This is the inner half of a toy robot's right boot, the shaft between knee and shoe. 100,000 a year.

Datum is the floor under the knee, y backwards, with widths from the boot's middle plane. The thigh's fork is 19.8 mm wide inside and turns on an 8.2 mm post at height 96.5 mm. A 4 × 16 mm steel pin, 13.5 mm ahead at the same height, carries a 6 mm thick link on the middle plane. Two motor wires pass up beside it.

The shoe sends up a block from y −22 to 29, to height 56 and 27.2 mm out. It has an 8.3 mm hole at y 6, height 42, by which the boot must hold it. A trim cap, 33 mm across with a 4.9 mm peg, covers that spot from a seat 31.5 mm out.

The outer half takes two 2.6 mm screws, driven from this side. The other boot slides past, so nothing but the cap may stand more than 39 mm out. The leg carries up to 10 N and the link up to 27 N, and falls come on top.

The halves part in the middle plane, so closing them traps the shoe, the link pin and the wires together. This half carries the screw wells, which hides the heads between the legs.

At the top a tongue of 41 mm diameter, 9.5 mm to this side, fits the fork with 0.4 mm to spare. Its hole of 8.44 mm runs on the thigh's post. The link pin sits closely in a 4.04 mm hole, with a slot above it for link and wires.

An opening, about 0.9 mm larger all round than the shoe's block at its outer end and wider towards the seam, lets that in. A hollow 8 mm post then enters the block's side hole and locks the shoe without a screw. The trim cap's peg is cemented into the same post, and its pocket is 1 mm wider than the cap, which leaves room for the cap's gate.

The shell is white ABS with 2 mm walls, injection moulded. It reaches about 35.5 mm out, so the other boot clears it. The opening has 4° of draft, because the mould's halves shut off along it.

The model, in CadQuery:

```python
"""Boot right inner."""

import math
import cadquery as cq

WALL = 2.0
DRAFT, PIN_DRAFT = 1.0, 0.6
SHUT_DRAFT = 4  # of hidden openings, along whose edges the mould's halves shut on each other
GATE_ROOM = 0.5  # for what stands of a gate
CORNER = 1.0
THIN_CORNER = 0.75
NOSE = 0.3  # blunts the lips that would else run out to a feather edge
BIG_D, BIG_BOSS, BIG_WELL, BIG_SEAT = 2.6, 5.4, 5.5, 2.6
SPIGOT = 1.0
KNEE_Z = 96.5
ROD_AHEAD = 13.5
KNEE_PIN = (4, 16)
LEG_LINK_T = 6
BOOT_ROWS = [(17, -36, 47, 35.5), (45, -35.5, 45, 35), (60, -33.7, 41, 32.3), (77, -31, 35, 28.3), (83, -29, 32.3, 26.7), (86.5, -23.5, 30.5, 25.5), (90, -9, 28.8, 24), (97, 3, 25.8, 20.5), (102, 9, 22.8, 15), (104.5, 13, 20, 9)]
BOOT_FULL = (3.1, 3.2)
BOOT_HEM = [(-50, 51), (-27, 51, 12), (3, 15.6, 20), (62, 55)]
KNEE_SCOOP = [(-28.5, 92), (-21, 81.5, 8), (-11, 77.5, 16), (19.5, 77.5, 20), (19.5, 125), (-28.5, 125)]
SHIN_PLATE, GROOVE = [(-50, 57), (-17, 57, 8), (-17, 95), (-50, 95)], (1.0, 0.6)
CALF_RIBS, BOOT_BLENDS = [(34, 62), (31, 72), (27.5, 82)], (2.5, 2)
TONGUE_R, TONGUE_HALF = 20.5, 9.5
ANKLE = (6, 42)
ANKLE_CAP_D = 33
ANKLE_SEAT = 31.5
ANKLE_PEG_D = 5
TOWER, TOWER_HALF = (-22, 29, 14, 56), 27.2  # the part of the shoe inside the boot
SHIN_SCREW = (-28, 66)
CALF_SCREW = (29, 66)
KNEE = (0, KNEE_Z)


def sin(a):
    return math.sin(math.radians(a))


def cos(a):
    return math.cos(math.radians(a))


def tan(a):
    return math.tan(math.radians(a))


def totals(steps):
    """The running totals of the steps, from 0."""
    out = [0]
    for step in steps:
        out.append(out[-1] + step)
    return out


def last_below(values, limit):
    """The index of the last of the rising values that does not exceed the limit."""
    return sum(value <= limit for value in values) - 1


def box(u0, u1, v0, v1, r=0):
    return [(u0, v0, r), (u1, v0, r), (u1, v1, r), (u0, v1, r)]


def outline(corners, level, grow=0.0):
    """A closed wire at x = level through corners (y, z, radius), moved outward by grow."""
    at = [cq.Vector(*c[:2]) for c in corners]
    count = len(at)
    sense = math.copysign(1, sum(at[k - 1].cross(at[k]).z for k in range(count)))
    ways = [(at[(k + 1) % count] - at[k]).normalized() for k in range(count)]
    outs = [cq.Vector(w.y, -w.x) * sense for w in ways]
    at = [p + (outs[k - 1] + outs[k]) * (grow / (1 + outs[k - 1].dot(outs[k]))) for k, p in enumerate(at)]
    turns = []
    for k, (p, c) in enumerate(zip(at, corners)):
        bend = math.degrees(ways[k - 1].getAngle(ways[k]))
        r = max(c[2] + grow * sense * math.copysign(1, ways[k - 1].cross(ways[k]).z), 0.1) if len(c) > 2 and c[2] else 0
        run = r * tan(bend / 2)
        middle = p + (ways[k] - ways[k - 1]).normalized() * (r / cos(bend / 2) - r) if r else p
        turns.append([(q.x, q.y) for q in (p - ways[k - 1] * run, middle, p + ways[k] * run)])
    wire = cq.Workplane("YZ", origin=(level, 0, 0)).moveTo(*turns[0][0])
    for k, (a, m, b) in enumerate(turns):
        if math.dist(a, b) > 1e-6:
            wire = wire.threePointArc(m, b)
        if k < count - 1:
            wire = wire.lineTo(*turns[k + 1][0])
    return wire.close().val()


def prism(corners, start, end, grow=0.0, draft=DRAFT):
    """The outline drawn from level start to level end, narrowing by the draft (widening, if that is negative)."""
    wires = [outline(corners, level, grow - abs(level - start) * tan(draft)) for level in (start, end)]
    return cq.Solid.makeLoft(wires, True)


def post(spot, d, start, end, draft=PIN_DRAFT):
    """A round post or hole, d across at level start, narrowing by the draft toward level end."""
    foot = cq.Plane(origin=(start, *spot), xDir=(0, 1, 0), normal=(math.copysign(1, end - start), 0, 0))
    length = abs(end - start)
    if draft:
        solid = cq.Solid.makeCone(d / 2, d / 2 - length * tan(draft), length)
    else:
        solid = cq.Solid.makeCylinder(d / 2, length)
    return solid.moved(foot.location)


def flowing(rows, count):
    """Rows at even steps, on curves that pass through the given ones and never overshoot them."""
    steps = [math.hypot(b[0] - a[0], max(abs(v - u) for u, v in zip(a[1:], b[1:]))) for a, b in zip(rows, rows[1:])]
    rates = [[(v - u) / h for u, v in zip(a, b)] for a, b, h in zip(rows, rows[1:], steps)]
    slopes = [rates[0], *([2 * p * q / (p + q) if p * q > 0 else 0 for p, q in zip(a, b)] for a, b in zip(rates, rates[1:])), rates[-1]]
    run, out = totals(steps), []
    for i in range(count):
        s = i * run[-1] / (count - 1)
        k = min(last_below(run, s), len(steps) - 1)
        t, h = (s - run[k]) / steps[k], steps[k]
        out.append([(1 + 2 * t) * (1 - t) ** 2 * a + t * (1 - t) ** 2 * h * p + t * t * (3 - 2 * t) * b + t * t * (t - 1) * h * q for a, b, p, q in zip(rows[k], rows[k + 1], slopes[k], slopes[k + 1])])
    return out


def inside(rows, wall):
    """The rows that lie one wall inside the given ones (outside, if wall is negative)."""
    fine = flowing(rows, 300)
    levels = [r[0] for r in fine]

    def size(z, i):
        k = min(max(last_below(levels, z), 0), len(fine) - 2)
        t = min(max((z - levels[k]) / (levels[k + 1] - levels[k]), 0), 1)
        return fine[k][i] + (fine[k + 1][i] - fine[k][i]) * t

    out, pick = [], min if wall > 0 else max
    for level in levels[::13]:
        z = levels[0] + wall + (level - levels[0]) * (1 - 2 * wall / (levels[-1] - levels[0]))
        out.append((z, *(s * pick(s * size(z + wall * sin(a), i) - wall * cos(a) for a in range(-90, 91, 3)) for i, s in ((1, -1), (2, 1), (3, 1)))))
    return [r for r in out if r[2] - r[1] > 3 and r[3] > 1]


def hull(rows, full, wall=0.0):
    """One half of a sculpted body, lofted along z through rows (z, from, to, height over the parting plane).
    full, at from and at to: 2 gives ellipses, 4 nearly square sections. The half reaches a little past the parting, and has draft all round."""
    rows = flowing(inside(rows, wall) if wall else rows, 26)
    past, middle, reach = 1 + wall / 4, (rows[0][0] + rows[-1][0]) / 2, (rows[-1][0] - rows[0][0]) / 2
    wires = []
    for z, u0, u1, high in rows:
        half, high = (u1 - u0) / 2, high + past
        lean = min(tan(DRAFT) * high, half / 2)

        def spot(u, h):
            return cq.Vector(h - past, (u0 + u1) / 2 + u, z - (z - middle) / reach * (h - past) * tan(DRAFT))

        rise = [abs(sin(k / 2)) ** (2 / full[k < 180]) if 0 < k < 360 else 0 for k in range(361)]
        fine = [spot((half - lean * r) * math.copysign(abs(cos(k / 2)) ** (2 / full[k < 180]), cos(k / 2)), high * r) for k, r in enumerate(rise)]
        run = totals((b - a).Length for a, b in zip(fine, fine[1:]))
        points = [fine[0]]
        for k in range(1, 12):
            s = run[-1] * k / 12
            i = last_below(run, s)
            points.append(fine[i] + (fine[i + 1] - fine[i]) * ((s - run[i]) / (run[i + 1] - run[i])))
        points.append(fine[-1])
        ways = [(spot(-lean, way * high) - spot(0, 0)).normalized() * (run[-1] / 12) for way in (1, -1)]
        curve = cq.Edge.makeSpline(points, tangents=ways, parameters=list(range(13)), scale=False)
        wires.append(cq.Wire.assembleEdges([curve, cq.Edge.makeLine(fine[-1], fine[0])]))
    return cq.Solid.makeLoft(wires)


def rim(body, low, high):
    """The edges, between two heights, in which a cut along x leaves the outside of a body."""

    def on_rim(edge):
        centre, way = edge.Center(), edge.endPoint() - edge.startPoint()
        return centre.x > 0 and low < centre.z < high and math.hypot(way.y, way.z) > 0.05 * edge.Length()

    return body.edges().filter(on_rim)


def well_lip(shell, spot):
    """The edge in which a screw well leaves a shell, on its low side."""

    def run(edge):
        return edge.positions([k / 8 for k in range(9)])

    def low(edge):
        return min(point.x for point in run(edge))

    def near(edge):
        return all(math.dist((point.y, point.z), spot) < BIG_WELL / 2 + 0.5 for point in run(edge))

    mouths = shell.edges("%BSPLINE").filter(lambda edge: low(edge) > 2 * BIG_SEAT and near(edge))
    return shell.newObject([min(mouths.vals(), key=low)])


def hem(grow, start=-4):
    """All that lies below the line where boot and shoe meet."""
    far = -10
    return prism([*BOOT_HEM, (BOOT_HEM[-1][0], far), (BOOT_HEM[0][0], far)], start, 45, grow=grow, draft=-PIN_DRAFT)


def groove(panel, rows, full):
    """The line round a panel of boot or shoe."""
    wide, deep = GROOVE
    return (
        cq.Workplane(obj=prism(panel, -1.4, 45, grow=wide, draft=-PIN_DRAFT))
        .cut(prism(panel, -1.6, 46, draft=PIN_DRAFT))
        .cut(hull(rows, full, deep))
    )


def boot_skin():
    skin = cq.Workplane(obj=hull(BOOT_ROWS, BOOT_FULL))
    skin = skin.cut(prism(KNEE_SCOOP, -4, 45, draft=-DRAFT))
    skin = rim(skin, 65, BOOT_ROWS[-1][0] - 1).fillet(BOOT_BLENDS[0])
    skin = skin.cut(hem(0))
    skin = rim(skin, 0, 65).fillet(BOOT_BLENDS[1])
    proud = cq.Workplane(obj=hull(BOOT_ROWS, BOOT_FULL, -0.9))
    for y, z in CALF_RIBS:
        skin = skin.union(proud.intersect(prism(box(y, 55, z - 2.2, z + 2.2, 1.2), -0.3, 45)))
    return (
        skin.cut(groove(SHIN_PLATE, BOOT_ROWS, BOOT_FULL))
        .cut(post(ANKLE, ANKLE_CAP_D + 2 * GATE_ROOM, ANKLE_SEAT, 45, -3))  # a gap round the cap, wherever its gate comes to lie
        .union(post(KNEE, 2 * TONGUE_R + 0.3, -0.5, TONGUE_HALF, 2))
        .union(prism(box(-12, 20.5, 76, KNEE_Z - 4), -0.6, TONGUE_HALF - 0.05))
    )


def boot_room():
    room = cq.Workplane(obj=hull(BOOT_ROWS, BOOT_FULL, WALL))
    room = room.cut(hem(WALL))
    room = rim(room, 0, 65).fillet(CORNER)
    room = room.cut(prism(KNEE_SCOOP, -4, 45, grow=WALL + 0.6, draft=-DRAFT))
    room = rim(room, 65, KNEE_Z + 4).fillet(CORNER)
    tongue = cq.Workplane(obj=post(KNEE, 2 * (TONGUE_R - 1.6), -2, TONGUE_HALF - 1.8, 2)).faces(">X").edges().fillet(THIN_CORNER)
    return (
        room.cut(post(ANKLE, ANKLE_CAP_D + 2 * (GATE_ROOM + WALL), ANKLE_SEAT - WALL, 45, -DRAFT))
        .union(tongue)
        .union(prism([(-10.3, 72), (21, 72), (21, KNEE_Z - 9), (18.6, KNEE_Z - 9), (18.6, KNEE_Z - 5), (-10.3, KNEE_Z - 5)], -2.1, TONGUE_HALF - 1.85))
        .cut(post(KNEE, BIG_WELL + 6, 3, 12, -DRAFT))
        .cut(post((-ROD_AHEAD, KNEE_Z), KNEE_PIN[0] + 3.4, LEG_LINK_T / 2 + 0.2, 12, -DRAFT))
    )


def make_boot_right_inner():
    spots = [SHIN_SCREW, CALF_SCREW]
    room = boot_room()
    for spot in spots:  # tubes round the wells
        room = room.cut(post(spot, BIG_WELL + 2.8, -3, 60, -PIN_DRAFT))
    half = (
        boot_skin()
        .cut(room)
        .intersect(cq.Workplane("YZ").rect(800, 800).extrude(400))
        .cut(prism(box(*TOWER, 6), TOWER_HALF + 0.3, -1, grow=0.4, draft=-SHUT_DRAFT))
        .cut(prism(box(-22, 10, KNEE_Z + 3.8, KNEE_Z + 25), -1, LEG_LINK_T / 2 + 0.4))  # for the link and the wires
        .union(post(ANKLE, ANKLE_PEG_D + 3, TOWER_HALF - 2, ANKLE_SEAT - 1, -DRAFT))  # holds the shoe
        .cut(post(ANKLE, ANKLE_PEG_D, 20, 35, 0))
        .cut(post(KNEE, BIG_WELL + 2.94, 2, 12, -PIN_DRAFT))
        .cut(post((-ROD_AHEAD, KNEE_Z), KNEE_PIN[0] + 0.04, 1, KNEE_PIN[1] / 2 + 0.2, 0))
        .cut(post(ANKLE, ANKLE_PEG_D + 0.3, ANKLE_SEAT - 3, 20, -PIN_DRAFT))
    )
    for spot in spots:  # wells and seats for the screws
        half = (
            half.cut(post(spot, BIG_WELL, BIG_SEAT, 60, -PIN_DRAFT))
            .cut(post(spot, BIG_BOSS + 0.2, -1, SPIGOT, 0))
            .cut(post(spot, BIG_D + 0.2, -1, BIG_SEAT + 0.5, 0))
        )
    return well_lip(half, SHIN_SCREW).fillet(NOSE)


result = make_boot_right_inner()
```
